On an electrically fed rail cart, each wheel rim is insulated from its hub and clamped against a flange on the hub. This part does the clamping.
- Six M12 studs stand in the hub on a 131 mm radius, evenly spaced. Each is tightened to 35 kN.
- The part presses on an insulating washer with a 232.5 mm bore and 292 mm outside diameter.
- Inside the washer, the hub's 220 mm barrel ends 2 mm below the washer's face. The part must not be held off by it.
- The hub's boss, 160 mm across, passes through the middle.
- The studs and their nuts connect the part electrically to the hub, and the rim is live. The rim's nearest edge is at 149 mm radius, 3 mm below the washer's face, and must stay clear of it.
- Works dust and grease; 160 a year.

The studs stand over the middle of the washer's width, so a flat ring passes their pull straight down and hardly bends. Laser-cut 12 mm S235 is enough, with no machining.

The outside is 292 mm, the same as the washer, so the washer is loaded over its full width: 210 kN on about 22,900 mm² is 9 MPa on average. The studs are 131 mm apart, so the load gathers near them. If each stud's 35 kN spread only at 45° through the ring, it would press on about 840 mm² of washer with 42 MPa; phenolic laminate bears over 100 MPa on its flat side. Any larger and the ring would come nearer to the live rim; as it is, about 4 mm of air remains to the rim's edge.

The 162 mm bore clears the boss by 1 mm, more than the 0.75 mm at the studs, so the studs place the ring. Because the ring is flat, the 2 mm gap above the barrel stays open and all the clamping force goes through the rim. The six holes are 13.5 mm, which takes up small errors in the stud positions.

The model, in FreeCAD:

```python
"""Clamp ring."""

import math
import FreeCAD as App
import Part
from FreeCAD import Vector

HUB_BOSS_R = 80
DISC_R = 146
DISC_T = 12
STUD_R = 131
STUD_ANGLES = range(30, 360, 60)


def circle_of(radius, angles):
    return [(radius * math.cos(math.radians(a)), radius * math.sin(math.radians(a))) for a in angles]


STUDS = circle_of(STUD_R, STUD_ANGLES)

disc = Part.makeCylinder(DISC_R, DISC_T)
bore = Part.makeCylinder(HUB_BOSS_R + 1, DISC_T + 2, Vector(0, 0, -1))
holes = [Part.makeCylinder(6.75, DISC_T + 2, Vector(x, y, -1)) for x, y in STUDS]
clamp = disc.cut([bore] + holes)

result = clamp
Part.show(result)
```
